This part closes the bottom of a wheeled steel cabinet and forms the threshold under its printer door. Datum: middle of the body's lower front edge, x across, y rearward, z up.

- Wall faces stand at x = ±381, the back's inner face at y = 618.8.
- Caster plates bear on the underside at z = 0. Eight M8 bolts pass at x = ±308, y = 16, 92, 528 and 604.
- Two caster channels, 25 high, lie on top at y = 2 to 106 and 514 to 618, and run on into the walls.
- The shelf above has a front skirt that stands on this part at z = 36, y = 34 to 35.2.
- The shut door hangs at y = 13 to 31, with its lower edge at z = 39.

Each caster may carry 115 kg, which the channels take to the walls. The shelf holds a 20 kg printer. Water must not collect. Volume: 1,000 a year.

The floor and threshold can be one sheet: 1.5 mm DC01, laser cut, folded and powder coated after welding.

The front edge folds up 36 mm and then back 48 mm. That closes the gap below the door, leaves 3 mm under its edge, and puts 13 mm of sill behind the shelf's skirt. The sill's underside is at 34.5 mm and the channels end at about 26.5, so they pass beneath it.

At each wall a 16 mm flange turns up for spot welding. It runs only from y = 122 to 498, stopping 16 mm short of the channels so that they can lie flat and pass into the walls. Reliefs free its ends for folding. The rear edge stays plain and meets the back.

Eight 9 mm holes take the caster bolts, and two 10 mm holes halfway back drain the floor.

CAD program (FreeCAD, mm):

```python
"""Floor. Here z = 0 is the ground, so the brief's datum lies at z = 170."""

import FreeCAD as App
import Part
from FreeCAD import Vector

COVER = 1.2
SKIN = 1.5
LAP = 16
DEPTH = 620
OPENING = 762
IN = OPENING / 2
HANDS = (-1, 1)
BASE = 170
SILL = 206
SILL_DEPTH = 48
REAR = DEPTH - COVER
DRAIN_D = 10
M8_HOLE = 9
CASTER_X = 354
CASTER_SET = 54
CASTER_HOLES = (92, 76)
CASTER_YS = (CASTER_SET, DEPTH - CASTER_SET)
CASTERS = [(x, y) for x in (-CASTER_X, CASTER_X) for y in CASTER_YS]
CASTER_BOLTS = [(x + i * CASTER_HOLES[0] / 2, y + j * CASTER_HOLES[1] / 2) for x, y in CASTERS for i in HANDS for j in HANDS]
CHANNEL_W = 104

clear = CASTER_SET + CHANNEL_W / 2 + LAP
flange_length = DEPTH - 2 * clear


def bend(start, end, centre):
    """Quarter arc from start to end about centre."""
    radius = start.distanceToPoint(centre)
    middle = centre + ((start + end) * 0.5 - centre).normalize() * radius
    return Part.Arc(start, middle, end).toShape()


# Folded sheet: sill lip, front and floor
p = [
    Vector(-IN, y, z)
    for y, z in (
        (SILL_DEPTH, SILL),
        (2 * SKIN, SILL),
        (0, SILL - 2 * SKIN),
        (0, BASE + 2 * SKIN),
        (2 * SKIN, BASE),
        (REAR, BASE),
        (REAR, BASE + SKIN),
        (2 * SKIN, BASE + SKIN),
        (SKIN, BASE + 2 * SKIN),
        (SKIN, SILL - 2 * SKIN),
        (2 * SKIN, SILL - SKIN),
        (SILL_DEPTH, SILL - SKIN),
    )
]
top = Vector(-IN, 2 * SKIN, SILL - 2 * SKIN)
bottom = Vector(-IN, 2 * SKIN, BASE + 2 * SKIN)
profile = Part.Wire([
    Part.makeLine(p[0], p[1]),
    bend(p[1], p[2], top),
    Part.makeLine(p[2], p[3]),
    bend(p[3], p[4], bottom),
    Part.makeLine(p[4], p[5]),
    Part.makeLine(p[5], p[6]),
    Part.makeLine(p[6], p[7]),
    bend(p[7], p[8], bottom),
    Part.makeLine(p[8], p[9]),
    bend(p[9], p[10], top),
    Part.makeLine(p[10], p[11]),
    Part.makeLine(p[11], p[0]),
])
sheet = Part.Face(profile).extrude(Vector(OPENING, 0, 0))

# Caster bolt holes and drains
bolt_holes = [
    Part.makeCylinder(M8_HOLE / 2, SKIN, Vector(x, y, BASE))
    for x, y in CASTER_BOLTS if abs(x) < IN
]
drains = [
    Part.makeCylinder(DRAIN_D / 2, SKIN, Vector(s * IN / 2, DEPTH / 2, BASE))
    for s in HANDS
]

# Side flanges, each between two reliefs
reliefs = [
    Part.makeBox(3 * SKIN, flange_length + 2 * SKIN, SKIN, Vector(x, clear - SKIN, BASE))
    for x in (-IN, IN - 3 * SKIN)
]
q = [
    Vector(x, clear, z)
    for x, z in (
        (-IN, BASE + LAP),
        (-IN, BASE + 2 * SKIN),
        (-IN + 2 * SKIN, BASE),
        (-IN + 3 * SKIN, BASE),
        (-IN + 3 * SKIN, BASE + SKIN),
        (-IN + 2 * SKIN, BASE + SKIN),
        (-IN + SKIN, BASE + 2 * SKIN),
        (-IN + SKIN, BASE + LAP),
    )
]
corner = Vector(-IN + 2 * SKIN, clear, BASE + 2 * SKIN)
profile = Part.Wire([
    Part.makeLine(q[0], q[1]),
    bend(q[1], q[2], corner),
    Part.makeLine(q[2], q[3]),
    Part.makeLine(q[3], q[4]),
    Part.makeLine(q[4], q[5]),
    bend(q[5], q[6], corner),
    Part.makeLine(q[6], q[7]),
    Part.makeLine(q[7], q[0]),
])
flange = Part.Face(profile).extrude(Vector(0, flange_length, 0))

result = sheet.cut(Part.makeCompound(bolt_holes + drains + reliefs))
result = result.fuse(flange).fuse(flange.mirror(Vector(0, 0, 0), Vector(1, 0, 0)))
result = result.removeSplitter()
Part.show(result)
```
